We need the rear skin for the right thigh link of a wearable seat, 500 a year. It hides the frame and carries no seat load, but gets knocks and sweat.

Datum: knee axis at mid-width; x right, y forward, z up the thigh.

- Frame: back at y −31 (z 42), 8 (z 110) and 14 (z 170 to 247); about 55 mm wide above z 115. Below a line from (y −45, z 39) to (70, −1) it narrows to 48, and shin plates pass at x ±27.4, up to z 11.
- Frame threads: M3 in both sides at y −9, z 22.5, where the shin leaves room for the heads out to x ±30. A 3.2 mm hole runs through its wall, y 31 to 33.4, at x 0, z 229. In line with it, a 7 mm hole runs through the frame's back.
- A 36 mm wide guard turns about y −20, z 47, sweeping a 21 mm radius behind.
- Size buttons need the sides open ahead of y 40.5, z 135 to 224.
- A finger lever, y 17.8 to 22 and 7 mm high, leaves on the right. It swings 19.5° each way about x 0, z 217. Its 4 mm pin must come out forward, pushed from behind with your part in place.

A skin with no seat load can be thin, so I mould it in PA6 with a 1.8 mm wall, tough enough for knocks. It is pulled from behind, and its sides open forward with 1° of draft, 0.7° where they step in at the knee.

At the knee it steps in to about 53 mm, inside the shin's plates. A notch about 40 mm wide runs up to z 69, about 1 mm above the guard's sweep. The front edge stays behind y 39 beside the size buttons.

One boss reaches forward to y 31, where a screw through the frame's wall pulls the top home. Two 3.4 mm side holes, drilled after moulding, take M3 screws at the knee.

The lever's slot is 30.6 mm long. At the skin the lever sweeps about 30 mm, so the cover never acts as its stop. The slot is cut after moulding. Behind the lever's pin a 2.5 mm hole admits a punch, yet is too small for the pin to come out. The top carries raised side pads, which thicken the wall there to as much as 3.7 mm, so their faces may sink a little.

CAD program (CadQuery, mm):

```python
"""Lever thigh cover."""

import math
import cadquery as cq

DRAFT, RIB_DRAFT = 1, 0.6
COVER_WALL = 1.8
THIGH_ROWS = [
    (-20, -14, 26.5, -3, 28.2, 12),
    (0, -22, 26.5, -10, 28.5, 19),
    (14, -27, 26.5, -15, 28.7, 25.5),
    (30, -32, 26.5, -20, 29, 33.5),
    (42, -33.5, 26.5, -21, 29.3, 39.5),
    (55, -29, 26.5, -15, 29.8, 45),
    (70, -17, 26.5, 0, 30.5, 51),
    (90, -3, 26.7, 22, 31, 55.5),
    (110, 6, 27.2, 38, 30.7, 57),
    (130, 10.5, 28, 44, 30.2, 57.5),
    (170, 12, 29.3, 44, 30.2, 58),
    (260, 12, 31.5, 44, 32.2, 59),
]
THIGH_CORNER = 6.5
THIGH_TOP, THIGH_COVER_TOP, THIGH_COVER_FOOT = 247, 241, 10.5
THIGH_COVER_EDGE = [(19, 1), (43.5, 48, 150), (57.5, 89, 45), (57.5, 106), (39, 124, 25), (37.5, THIGH_COVER_TOP, 4)]
THIGH_PAD = [(190, 28.8, 28.9), (198, 30.4, 32.6), (THIGH_TOP, 31.6, 33.6)]  # height, half width at its back and front
KNEE_RECESS = [(-45, 39), (70, -1)]  # the step behind which the shin's cheeks swing
RECESS_FACE, RECESS_DRAFT = 26, 0.7
GUARD_NOTCH = (19.5, 69)  # half width, top
SIDE_SCREW = (-9, 22.5)
CHANNEL_FLOOR = (31, 33.6)
STOP_SCREW = 229  # height of the screw that holds the cover's top
LEVER_Z = 217
LEVER_Y = (17.8, 22)
LEVER_SLOTS = (26.8, 30.6)  # in the frame, where it stops the lever, and in the cover
PUNCH_HOLE = 2.5
SCREW_PILOT = 2.3
FAR = 80


def slope(degrees):
    return math.tan(math.radians(degrees))


def turns(corners):
    """Each corner (a, b) as a point, and each (a, b, radius) as the three points of its arc."""
    points, out = [cq.Vector(*c[:2]) for c in corners], []
    for before, here, after, corner in zip(points[-1:] + points, points, points[1:] + points[:1], corners):
        back, on = (before - here).normalized(), (after - here).normalized()
        radius, half = sum(corner[2:]), back.getAngle(on) / 2
        reach = radius / math.tan(half)
        turn = (here + back * reach, here + (back + on).normalized() * (radius * (1 / math.sin(half) - 1)), here + on * reach) if radius else (here,)
        out.append([p.toTuple()[:2] for p in turn])
    return out


def outline(workplane, corners):
    """A closed wire of lines and arcs through the corners."""
    bends = turns(corners)
    path = workplane.moveTo(*bends[0][0])
    for i, turn in enumerate(bends):
        if i:
            path = path.lineTo(*turn[0])
        if len(turn) == 3:
            path = path.threePointArc(turn[1], turn[2])
    return path.close()


def both_sides(corners):
    return corners + [(-c[0], *c[1:]) for c in reversed(corners)]


def rectangle(a0, a1, b0, b1, radius=0):
    return [(a0, b0, radius), (a1, b0, radius), (a1, b1, radius), (a0, b1, radius)]


def smooth(rows, step):
    """Rows at even steps of their first column, on curves that pass through the given ones without overshooting."""
    rates = [[(v - u) / (b[0] - a[0]) for u, v in zip(a, b)] for a, b in zip(rows, rows[1:])]
    slopes = [rates[0], *([2 * p * q / (p + q) if p * q > 0 else 0 for p, q in zip(a, b)] for a, b in zip(rates, rates[1:])), rates[-1]]
    count, out = round((rows[-1][0] - rows[0][0]) / step), []
    for i in range(count + 1):
        z = rows[0][0] + (rows[-1][0] - rows[0][0]) * i / count
        k = min(sum(row[0] <= z for row in rows), len(rows) - 1) - 1
        h = rows[k + 1][0] - rows[k][0]
        t = (z - rows[k][0]) / h
        out.append([(1 + 2 * t) * (1 - t) ** 2 * a + t * (1 - t) ** 2 * h * p + t * t * (3 - 2 * t) * b + t * t * (t - 1) * h * q for a, b, p, q in zip(rows[k], rows[k + 1], slopes[k], slopes[k + 1])])
    return out


def steepness(rows, k, column):
    """How much deeper than its thickness a slanted wall lies in the section of row k."""
    a, b = rows[max(k - 1, 0)], rows[min(k + 1, len(rows) - 1)]
    return math.hypot(1, (b[column] - a[column]) / (b[0] - a[0]))


def knee_recess(face, draft, rise):
    """All that lies within the link's width, which steps in to face at the knee."""
    ends = []
    for y, z in KNEE_RECESS:
        x = face + (y - KNEE_RECESS[0][0]) * slope(draft)
        corners = both_sides([(x, -FAR), (x, z + rise), (x + 14, z + rise + 20), (x + 14, 300)])
        ends.append(outline(cq.Workplane("XZ", origin=(0, y, 0)), corners).val())
    return cq.Solid.makeLoft(ends, True)


def thigh_skin(inset):
    """The thigh cover's outside, or what lies inset within it, open toward the front."""
    rows, sections = smooth(THIGH_ROWS, 14), []
    for k, (z, back, back_half, crease, half, _) in enumerate(rows):
        corners = [(back_half - inset, back + inset * steepness(rows, k, 1), THIGH_CORNER - inset), (half - inset, crease), (half - inset + (66 - crease) * slope(DRAFT), 66)]
        sections.append(outline(cq.Workplane("XY", origin=(0, 0, z)), both_sides(corners)).val())
    skin = cq.Workplane(obj=cq.Solid.makeLoft(sections))
    return skin.intersect(cq.Workplane(obj=knee_recess(RECESS_FACE - inset, RECESS_DRAFT, inset / 3)))


def thigh_cover_shape():
    """The cover's outline, seen from the side."""
    return [(-FAR, THIGH_COVER_FOOT + 1), (9, THIGH_COVER_FOOT, 4), (12, 1.2), *THIGH_COVER_EDGE, (-FAR, THIGH_COVER_TOP - 1.5)]


# Raised pads at the top
pads = cq.Solid.makeLoft(
    [
        outline(cq.Workplane("XY", origin=(0, 0, z)), both_sides([(back - 4, 15.5), (back, 18.5), (front, 41)])).val()
        for z, back, front in THIGH_PAD
    ],
    True,
)
cover = (
    thigh_skin(0)
    .union(cq.Workplane(obj=pads))
    .cut(thigh_skin(COVER_WALL))
    .intersect(outline(cq.Workplane("YZ"), thigh_cover_shape()).extrude(FAR, both=True))
)

# Notch for the guard
notch_ends = []
for depth in (5, 40):
    grow = (depth - 5) * slope(DRAFT)
    corners = rectangle(-GUARD_NOTCH[0] - grow, GUARD_NOTCH[0] + grow, -FAR - grow, GUARD_NOTCH[1] + grow, 2 + grow)
    notch_ends.append(outline(cq.Workplane("XZ", origin=(0, -depth, 0)), corners).val())
cover = cover.cut(cq.Workplane(obj=cq.Solid.makeLoft(notch_ends, True)))

# Boss for the stop screw
boss_length = CHANNEL_FLOOR[0] - 13
boss = cq.Solid.makeCone(
    3, 3 + boss_length * slope(RIB_DRAFT), boss_length,
    cq.Vector(0, CHANNEL_FLOOR[0], STOP_SCREW), cq.Vector(0, -1, 0),
)
pilot_radius, pilot_length = (SCREW_PILOT - 0.2) / 2, CHANNEL_FLOOR[0] - 15
pilot = cq.Solid.makeCone(
    pilot_radius, pilot_radius + pilot_length * slope(0.5), pilot_length,
    cq.Vector(0, 15, STOP_SCREW), cq.Vector(0, 1, 0),
)
cover = cover.union(cq.Workplane(obj=boss)).cut(cq.Workplane(obj=pilot))

cover = cover.cut(cq.Workplane("YZ").center(*SIDE_SCREW).circle(3.4 / 2).extrude(FAR, both=True))

# The slot for the lever, and the hole for a punch behind its pin
lever_slot = (
    cq.Workplane("YZ", origin=(20, 0, 0))
    .center(sum(LEVER_Y) / 2, LEVER_Z)
    .rect(LEVER_Y[1] - LEVER_Y[0] + 0.6, LEVER_SLOTS[1])
    .extrude(20)
)
punch_hole = cq.Workplane("XZ").center(0, LEVER_Z).circle(PUNCH_HOLE / 2).extrude(-LEVER_Y[0])

result = cover.cut(lever_slot).cut(punch_hole)
```
